This part is the pivot of a delivery robot's rear axle beam, which rocks 1.5 degrees each way about a line along the direction of travel. Measure from the middle of the pivot.

- The beam is a 25 mm square steel tube with 2 mm walls. It crosses at right angles, centred 2.5 mm ahead of the datum, and will be drilled to suit.
- A fixed 8 mm pin runs through the part. The frame members that hold it have inner faces 70.5 mm to each side.
- Two bought flanged bushes run on the pin: 10 mm outside, with a 9 mm body and a flange 1 mm thick.

The worst load is a wheel striking a sill: 780 N backward, 215 mm to one side and 103.5 mm below the axis. It works outdoors in the wet. We need 50 a year.

The sill's blow twists the beam in two planes: 168 N m from the side offset and 81 N m from the height, 186 N m together. Both bushes share it, and 79 N m remains at the tube's rear face, 10 mm from the middle.

An 18 mm bar with a 9 mm bore has a section modulus of 537 mm³, so it sees about 147 MPa. S355 carries that and welds to the steel tube. The part is turned from bar.

The outside is plain from end to end, so it slides through the drilled tube. The bore clears the pin by 0.5 mm all round, and only the bushes touch. Each end has a 10 mm seat, 10 mm deep for the 9 mm body, with a 0.5 mm lead-in for pressing.

The length is 138.5 mm. With two 1 mm flanges that makes 140.5 of the 141 mm between the members, which leaves 0.25 mm of play at each end.

CAD program (build123d, mm):

```python
"""Rocker hub."""

from build123d import *

LEAD_IN = 0.5
ROCKER_HUB_D = 18
ROCKER_HUB_BORE = 9
ROCKER_HUB_L = 138.5
ROCKER_BUSH_D = 10
ROCKER_BUSH_L = 9


def turned(profile):
    """Revolves (radius, z) points about Z."""
    with BuildSketch(Plane.XZ) as half:
        with BuildLine():
            Polyline(*profile, close=True)
        make_face()
    revolve(half.sketch, Axis.Z)


ROCKER_SEAT = [(r, ROCKER_HUB_L / 2 - depth) for r, depth in ((ROCKER_BUSH_D / 2 + LEAD_IN, 0), (ROCKER_BUSH_D / 2, LEAD_IN),
                                                              (ROCKER_BUSH_D / 2, ROCKER_BUSH_L + 1), (ROCKER_HUB_BORE / 2, ROCKER_BUSH_L + 1.5))]

half = [(ROCKER_HUB_D / 2, ROCKER_HUB_L / 2), *ROCKER_SEAT]
with BuildPart() as hub:
    turned(half + [(r, -z) for r, z in half[::-1]])

result = hub.part
```
